In a contactor's drive, one part serves in two places on an M8 bolt: as the upper seat of a contact spring, and as the lower plate that an opening fork strikes. As a seat it must centre a spring of 32 mm outside diameter and 2.8 mm wire, pressing with up to 160 N. As a plate it takes the fork's blow at every opening, with up to 150 N behind it, on a flat face either side of a 16.5 mm neck; the bolt's head, 13 mm across flats, bears on the other side. The bolt clamps it with 5 kN in both places. Partitions 62 mm apart enclose the drive. Two go in each of 12,000 drives a year, 24,000 in all.

A shallow cup does both jobs. Used one way, its rim centres the spring; its flat back then serves as the striking face in the other place. One press tool makes both.

The cup is 36 mm across and 3.5 mm high, in 1.5 mm sheet. Inside the rim it is 33 mm, which leaves 0.5 mm round the spring. The inner corner is restruck to 0.5 mm, so the floor is flat out to the spring's full 32 mm. The back is flat over the same 32 mm, which gives the fork nearly 8 mm each side of the neck. The rim also stiffens the plate against the blow. The hole is 8.4 mm for the M8 bolt.

DC01 draws well but would dent under the fork, so the disc is case-hardened after forming, then zinc-plated and baked.

CAD program (OpenSCAD, mm):

```openscad
// Seat disc. One seats the spring; a second takes the fork's opening blow.

$fn = 96;

DISC_D = 36;
DISC_H = 3.5;
DISC_T = 1.5;
DISC_R = 0.5;
BOLT_HOLE_D = 8.4;

// Points of an arc about centre c, from angle a0 to a1
function arc(c, radius, a0, a1, steps = $fn / 4) =
    [for (i = [0 : steps])
        let (a = a0 + (a1 - a0) * i / steps)
        c + radius * [cos(a), sin(a)]];

module seat_disc(d, height, wall, radius, hole) {
    r = d / 2;
    bend = [r - wall - radius, wall + radius];  // shared centre of both corner radii

    rotate_extrude()
        polygon(concat(
            [[hole / 2, 0]],
            arc(bend, radius + wall, -90, 0),
            [[r, height], [r - wall, height]],
            arc(bend, radius, 0, -90),
            [[hole / 2, wall]]
        ));
}

seat_disc(DISC_D, DISC_H, DISC_T, DISC_R, BOLT_HOLE_D);
```
